- Sits at each end of a track wheel's fixed axle and passes the clamping force from the side plate to the wheel bearing.
- The axle is 25 mm in diameter.
- Datum: the wheel's middle. The bearing's outer face is at 60 mm and the side plate's inner face at 72 mm.
- Only the bearing's inner ring may be touched; its face starts at 27 to 28 mm diameter, beyond the rounded corner of its bore, and ends at 33 mm diameter. The seal and outer ring beside it turn with the wheel.
- An M12 screw through the plate clamps the stack with about 35 kN. The axle's end stops 0.3 mm short of the plate.
- At 8 of the 32 places the plate has a 13.5 mm slot, not a round hole, and a fork with a 32.4 mm slot pushes on this part to tension the track.
- Mud, water and grit.
- 1,280 a year.

This ring sets the clamped length, so its two faces matter most. It is 12 mm long, exactly the distance from bearing to plate. Since the axle stops short, the screw's force goes through the ring and not into the axle's end.

The bore is 25.2 mm, which slides over the axle. The outside is 32 mm: it stays on the inner ring, clear of the turning seal, and fits the fork's slot. Chamfers of 0.4 mm keep burrs off the bearing.

They leave 234 mm² of contact on the plate, so 35 kN gives 150 MPa. On the bearing, whose bore has a corner rounded by 1 to 1.5 mm, only 192 to 149 mm² bear, at 182 to 235 MPa. Over a slot only about 160 mm² bear, at 219 MPa. In both places the face may settle, and the screw's grip is to be tested. Stainless 304 yields at about 200 MPa. It also needs no coating, which could creep under the clamp and loosen the screw.

At this number a plain turned ring is right: bore, face, chamfer and part off.

The part in CadQuery (millimetres):

```python
"""Axle spacer. z = 0 is its face on the bearing, 60 from the wheel's middle; +z points to the side plate."""

import cadquery as cq

WHEEL_HALF = 60
PLATE_U = 72

result = (
    cq.Workplane("XY")
    .circle(32 / 2)
    .circle(25.2 / 2)
    .extrude(PLATE_U - WHEEL_HALF)
    .edges("%CIRCLE")
    .chamfer(0.4)
)
```
